- Pumps at least 35 l/s of nitrogen through a 39 mm throat, against a few millibar. 90,000 rpm, clockwise from the inlet; up to 80 °C.
- Heights from the shaft collar it sits on. Shaft: 10.045 h5, up to 22.75.
- Wall round it: radius 34.
- Spiral-grooved faces, to be passed at 0.25: one at -0.25, and both faces of 4 mm rings starting at 1.85, 7.95 and 14.05, bore radius 13.
- Bladed stators: 24.2 to 25.8, 29 to 30.6, 33.8 to 35.4 (bore radius 24.5); 38.7 to 41.8, 46.7 to 49.8 (15.5). A fixed carrier starts at 54.55.
- Upper bearing: three magnet rings, 18 h4 outside, turn with the rotor from 38.45 to 47.45, under a 2 mm lock ring, 18 h7. A fixed stem hangs inside them down to 29.25, at most 13 across; above 50.6 it is 17.
- It must be balanced at both ends.
- 1,500 a year.

Blades must move at a speed comparable with nitrogen's 470 m/s. Tips at radius 33.5 reach 9,425 × 0.0335 = 316 m/s and clear the wall by 0.5 mm.

The rotor is one piece of 7075-T6, turned, then milled on five axes. Pull at a top blade's root is 2,810 × 9,425² × (0.0335² − 0.015²)/2 = 112 MPa. Bore stress still needs an overspeed spin.

- **Blades:** six rows of 24. The top two stand at 40° on a 30 mm hub, which opens a wide ring to the inlet. The lower four lie at 20° on a 48 mm hub, to compress. At 0.6 mm thick they leave 1.55 mm at the lower hub, enough for a 1.5 mm ball cutter.
- **Discs:** four, 65 mm across and 1.6 thick, serve seven grooved faces.
- **Bores:** 10 H6 for the shaft and 17.935 H6 for the magnets, both shrink fits so that they hold at speed.
- **Balance:** eight M2 holes in each end take weights.

The model, in CadQuery:

```python
"""Turbo rotor. The inlet is up; the shaft collar, the brief's zero, is at z = 86.25."""

from math import sin, cos, radians
import cadquery as cq

UP = 1
DOWN = -1
G_EIGHTH = 9.73
PITCH = {2: 0.4, 3: 0.5, 4: 0.7, 5: 0.8, 6: 1, 8: 1.25, G_EIGHTH: 0.907, 10: 1.5, 16: 1.5, 24: 1.5}
TAPPED = {2: 3, 3: 5.5, 4: 10, 5: 13.5, 6: 14.5}  # depths of thread
DRAG_Z = 86
DRAG_GAP = 0.25
DRAG_T = 4
DISC_R = 32.5
DISC_T = 1.6
NAVE_R = 11
DISC_ROOM = DISC_T + 2 * DRAG_GAP
DISC_Z = [DRAG_Z + DRAG_GAP + k * (DISC_ROOM + DRAG_T) for k in range(4)]
TIP_R = 33.5
LOW_HUB = 24
HIGH_HUB = 15
BLADES = 24
BLADE_T = 0.6
LOW_PITCH = 4.8
HIGH_PITCH = 8
ROWS = [(107.8 + k * LOW_PITCH, 2, 20, LOW_HUB) for k in range(4)] + [(128.6 + k * HIGH_PITCH, 3.6, 40, HIGH_HUB) for k in range(2)]  # underside, height, blade angle, hub
ROTOR_TOP = ROWS[-1][0] + ROWS[-1][1]
BALANCE_HOLES = [([(r * cos(radians(a)), r * sin(radians(a)), z) for a in range(0, 360, 45)], inward) for r, z, inward in ((12, ROTOR_TOP, DOWN), (8.5, DISC_Z[0], UP))]  # M2, for weights and a holding key
MAGNET_H = 3
ROTOR_MAGNET = (14, 18)
MAGNET_SEAT = (ROTOR_MAGNET[1] - 0.065) / 2
MAGNET_TOP, LOCK_RING_H = ROTOR_TOP - 6.5, 2  # an aluminium ring, shrunk in over the turning rings, takes the 30 N with which they repel each other
MAGNET_Z = [MAGNET_TOP - MAGNET_H * k for k in (3, 2, 1)]
STEM_Z = 115.5
ROTOR_FLOOR = STEM_Z - 5.5
ROTOR_BORE = [(MAGNET_SEAT + 0.2, ROTOR_TOP), (MAGNET_SEAT + 0.2, MAGNET_TOP + LOCK_RING_H + 1), (MAGNET_SEAT, MAGNET_TOP + LOCK_RING_H), (MAGNET_SEAT, MAGNET_Z[0]),
              (7.5, MAGNET_Z[0]), (7.5, ROTOR_FLOOR), (5, ROTOR_FLOOR)]
DISC_GROOVES = [(NAVE_R, a + DISC_T, b) for a, b in zip(DISC_Z, DISC_Z[1:])]


def half(points):
    """Half a section, (radius, height), to revolve."""
    return cq.Workplane("XZ").polyline(points).close()


def turned(points):
    return half(points).revolve(360, (0, 0, 0), (0, 1, 0))


def drill(body, places, direction, d, depth):
    return body.cut(cq.Workplane("XY").pushPoints(places).circle(d / 2).extrude(direction * depth))


def tap(body, places, direction, m, depth=None):
    depth = depth or TAPPED[m]
    body = drill(body, places, direction, m, depth)
    return drill(body, places, direction, m - PITCH[m], depth + 2 * PITCH[m])


def groove(body, root, z0, z1):
    return body.cut(turned([(root, z0), (root + 30, z0), (root + 30, z1), (root, z1)]))


discs, step = DISC_Z[-1] + DISC_T, sum(ROWS[3][:2])
rotor = turned([(5, DISC_Z[0]), (DISC_R, DISC_Z[0]), (DISC_R, discs), (LOW_HUB, discs), (LOW_HUB, step), (HIGH_HUB, step), (HIGH_HUB, ROTOR_TOP), *ROTOR_BORE])
for cut in DISC_GROOVES:
    rotor = groove(rotor, *cut)
for places, inward in BALANCE_HOLES:
    rotor = tap(rotor, places, inward, 2)
for z, height, angle, hub in ROWS:
    slab = (
        cq.Workplane("XY")
        .box(2 * TIP_R, TIP_R, BLADE_T)
        .rotate((0, 0, 0), (1, 0, 0), -angle)
        .translate((TIP_R, 0, z + height / 2))
    )
    blade = turned([(hub - 0.5, z), (TIP_R, z), (TIP_R, z + height), (hub - 0.5, z + height)]).intersect(slab).val()
    blades = [blade.rotate(cq.Vector(0, 0, 0), cq.Vector(0, 0, 1), k * 360 / BLADES) for k in range(BLADES)]
    rotor = rotor.union(cq.Workplane("XY").newObject(blades))

result = rotor
```
